Between the motor and the greased gear of a robot joint sits a shield that carries the rotor's front bearing. Z = 0 is the link's shoulder, Z toward the gear.

Motor side: the housing's bore is Ø76.06 and its flange ends at Z = 3. The bearing, 42 outside and 7 wide, lies from 0.5 to 7.5. A plate with three M2.5 screws at radius 25.5 (0°, 120°, 240°) holds it from behind.

Gear side: the gear's flange, Ø110, starts at Z = 6, with a recess of Ø88, 1.4 deep, and an O-ring between Ø91 and Ø94 that needs a flat face. Inside the gear, Ø61 is free up to Z = 20. A 30 × 40 × 4 lip seal runs on the shaft beyond the bearing.

On Ø102, twelve M4 screws (from 15°, every 30°), a 3 mm dowel at 0° and M2 screws at 90° and 270° pass through. The joint's 200 N m peak crosses the clamped rim. Quantity: 2,000 a year.

The shield has to centre the bearing on the motor and keep grease out of it. I turn it from 6061. The bearing's seat and the Ø76.15 pilot both face the motor, so one chucking cuts them true to each other; the pilot presses into the housing by 0.09 mm.

A 1.5 mm lip stops the bearing at Z = 7.5 and parts it from the seal's pocket, Ø40 × 4. The hub round that pocket is Ø47, well inside the gear's free Ø61, and ends at Z = 13.

The rim is a flat 3 mm disc from Z = 3 to 6, clamped over its whole face and smooth under the O-ring. A 1 mm spigot, Ø87.95, centres the gear in its recess. The dowel's hole is 3.1 mm, since the dowel only clocks this part. The M2.5 threads go right through 6.5 mm of metal, so their screws need a sealing patch against the grease.

CAD program (FreeCAD, mm):

```python
"""Front shield 25."""

import FreeCAD as App
import Part
from FreeCAD import Vector
from math import copysign, cos, dist, radians, sin

TURNED_PRESS = 0.09
FLOAT = 0.02
SLIP = 0.05
GLUE = 0.06
LEAD_IN, EDGE = 0.5, 0.3
CLEAR = {2: 2.4, 4: 4.5}
DOWEL_SLIP = 3.1

# Bearing, seal and retainer
bearing_d = 42
bearing_w = 7
race_d = 34  # where the bearing's rings part
seal_d = 40
seal_w = 4
retainer_r = 25.5

# Z runs toward the output, from the link's shoulder that the motor housing sits on.
d = 110  # over the gear
circle = 102  # the screws in the gear's flange
screw = 4
count = 12
track_d = 88  # the crossed rollers run here
flange = 3
stator_d = 76
hat_z = 2 * flange

BEARING_Z = 0.5
POST_ANGLES = (0, 120, 240)
HOLD_SCREW = 2
HOLD_ANGLES = (90, 270)


def polar(r, angle, z=0.0):
    return Vector(r * cos(radians(angle)), r * sin(radians(angle)), z)


def bolt_angles():
    return [360 / count * (k + 0.5) for k in range(count)]


def chamfered(corners):
    """A section's corners (r, z); a third number breaks that corner."""
    points = []
    for before, (r, z, *size), after in zip(corners[-1:] + corners[:-1], corners, corners[1:] + corners[:1]):
        steps = [(size[0] / dist((r, z), p[:2]), p) for p in (before, after)] if size else [(0, before)]
        points += [(round(r + (p[0] - r) * t, 4), round(z + (p[1] - z) * t, 4)) for t, p in steps]
    return points


def turn(corners):
    """Revolves a section about Z."""
    points = [Vector(r, 0, z) for r, z in chamfered(corners)]
    section = Part.Face(Part.makePolygon(points + points[:1]))
    return section.revolve(Vector(0, 0, 0), Vector(0, 0, 1), 360)


def circle_of(r, angles, d, z, depth):
    """Holes on a circle, from z against Z, or along it if the depth is negative."""
    side = copysign(1, depth)
    return [Part.makeCylinder(d / 2, abs(depth) + 1, polar(r, a, z + 0.5 * side), Vector(0, 0, -side)) for a in angles]


RETAINER_SCREW = 2.5


def gear_holes(z, depth):
    """Through the shield and the gear's flange: the screws into the link, the housing's dowel and the holding screws."""
    return flange_holes(z, depth) + circle_of(circle / 2, [0], DOWEL_SLIP, z, depth) + circle_of(circle / 2, HOLD_ANGLES, CLEAR[HOLD_SCREW], z, depth)


def flange_holes(z, depth):
    return circle_of(circle / 2, bolt_angles(), CLEAR[screw], z, depth)


def shield_section():
    pilot, spigot = (stator_d + GLUE + TURNED_PRESS) / 2, (track_d - SLIP) / 2
    lip, rim = BEARING_Z + bearing_w, (d - 0.4) / 2
    top, hub, seat = lip + 1.5 + seal_w, bearing_d / 2 + 2.5, (bearing_d + FLOAT) / 2
    return [(seat, BEARING_Z, EDGE), (pilot, BEARING_Z, LEAD_IN), (pilot, flange), (rim, flange, EDGE), (rim, hat_z, EDGE),
            (spigot, hat_z), (spigot, hat_z + 1, EDGE), (hub, hat_z + 1), (hub, top, EDGE),
            (seal_d / 2, top, LEAD_IN), (seal_d / 2, lip + 1.5), (race_d / 2 + 1, lip + 1.5), (race_d / 2 + 1, lip), (seat, lip)]


def shield_holes():
    return circle_of(retainer_r, POST_ANGLES, RETAINER_SCREW, BEARING_Z, BEARING_Z - hat_z - 1)


def make_front_shield():
    shield = turn(shield_section())
    return shield.cut(gear_holes(hat_z, flange) + shield_holes())


result = make_front_shield()
Part.show(result)
```
